This is the outer half of a split wheel for a sewer crawler, which carries a 3.00-4 tyre with an inner tube. From the tyre's middle plane, the bead seat is 101 mm across and runs out to 32 mm, where the standard flange rises 11.5 mm. The inner half meets it at the middle plane with a boss 35.9 mm across and four M6 threads on a 62 mm circle. The tube's bent valve needs an 11.5 mm hole through the bead seat. One wheel may carry the crawler's whole 490 N and pass 26 N·m, in water and grit. With four wheels on each of 40 crawlers, that makes 160 a year.

A tyre this small and stiff won't lever over a one-piece rim, so the halves close on it from both sides. All the working surfaces are round, which makes this a turned part in 6061-T6.

A 36 mm bore centres it on the inner half's boss. Four M6 screws clamp a 5 mm web against the joint. At 31 mm radius the full torque is 26/0.031 = 840 N, or 210 N a screw, which friction in the joint can carry.

The same four screws hold the halves together against the tyre's pressure, and their heads lie close round the bolt that holds the wheel on its axle. Undone on a full tyre, they let the outer half fly off at whoever holds the key, and a plain web would give no warning. So the web's outer face has "DEFLATE FIRST" engraved between two screws, in letters 3 mm high and 0.3 mm deep. The words stand opposite the valve, whose stem would otherwise cover them.

The drum under the bead is 4 mm thick and the flange 3 mm. A 3 mm bevel fills the corner between web and drum, and a 2.5 mm chamfer opens the drum's mouth. The valve hole sits 20 mm from the middle plane, clear of both web and flange, and halfway between two screws, so the valve's stem and a screw head don't get in each other's way.

CAD program (build123d, mm):

```python
"""Outer rim."""

from math import cos, dist, radians, sin, tan
from build123d import *

CLEAR = {2: 2.4, 2.5: 2.9, 3: 3.4, 4: 4.5, 5: 5.5, 6: 6.6, 8: 9}
BEAD_R, BEAD_Z, RIM_R, RIM_Z, DRUM_R = 50.5, 32, 62, 35, 46.5  # rim 2.50-4, with its standard flange of 11.5
RIM_PCD = 62
RIM_WEB = 5
VALVE_Z = 20
VALVE_ANGLE = 215
X = Vector(1, 0, 0)
Z = Vector(0, 0, 1)


def frame(origin, z=Z, x=None):
    """A place whose z axis points along z."""
    return Location(Plane(origin, x_dir=x, z_dir=z))


def ring(diameter, count, start=45, centre=(0, 0)):
    return [polar(diameter / 2, start + 360 * k / count, centre) for k in range(count)]


def polar(radius, angle, centre=(0, 0)):
    return centre[0] + radius * cos(radians(angle)), centre[1] + radius * sin(radians(angle))


def radial(radius, angle, z):
    """A place on a cylinder about z that looks outward."""
    return frame((*polar(radius, angle), z), (*polar(1, angle), 0), Z)


def spots(place, points):
    return [place * Pos(*p) for p in points]


def level(z, way=1):
    """A face at height z that looks up, or down; x and y keep their sense in spots of symmetric patterns."""
    return frame((0, 0, z), Z * way, X)


def outline(*corners):
    """A polygon; a third number rounds that corner."""
    with BuildSketch() as sketch:
        Polygon(*[c[:2] for c in corners], align=None)
        for c in corners:
            if len(c) > 2:
                fillet(sketch.vertices().sort_by_distance((c[0], c[1], 0))[0], c[2])
    return sketch.sketch


def half_section(*corners):
    """The section of a turned piece as (radius, z); a third number chamfers that corner."""
    points = []
    for before, c, after in zip(corners[-1:] + corners[:-1], corners, corners[1:] + corners[:1]):
        towards = lambda p: tuple(u + (v - u) * c[2] / dist(c[:2], p[:2]) for u, v in zip(c[:2], p[:2]))
        points += [towards(before), towards(after)] if len(c) > 2 else [c]
    return Plane.XZ * outline(*points)


def turn(*corners, mode=Mode.ADD):
    revolve(half_section(*corners), Axis.Z, mode=mode)


def sink(places, *corners):
    """Cuts a round tool, given by its half section, down from each place."""
    tool = Solid.revolve(half_section((0, 2), (corners[0][0], 2), *corners).face(), 360, Axis.Z)
    add([place * tool for place in places], mode=Mode.SUBTRACT)


def point_of(d):
    return d / 2 / tan(radians(59))


def drill(places, d, depth, blind=False):
    sink(places, (d / 2, -depth), (0, -depth - blind * point_of(d)))


RIM_SCREWS = ring(RIM_PCD, 4, VALVE_ANGLE + 45)

with BuildPart() as part:
    turn((18, 0, 0.5), (BEAD_R, 0, 0.8), (BEAD_R, BEAD_Z), (RIM_R, BEAD_Z, 0.5), (RIM_R, RIM_Z, 1), (DRUM_R, RIM_Z, 2.5), (DRUM_R, RIM_WEB, 3), (18, RIM_WEB))
    drill(spots(level(RIM_WEB), RIM_SCREWS), CLEAR[6], RIM_WEB)
    drill([radial(BEAD_R, VALVE_ANGLE, VALVE_Z)], 11.5, 6)  # for the tube's bent valve TR87
    with BuildSketch(Plane(level(RIM_WEB) * Rot(Z=VALVE_ANGLE + 90) * Pos(Y=RIM_PCD / 2))):  # opposite the valve
        Text("DEFLATE FIRST", font_size=4.2)  # capitals 3 high
    extrude(amount=-0.3, mode=Mode.SUBTRACT)

result = part.part
```
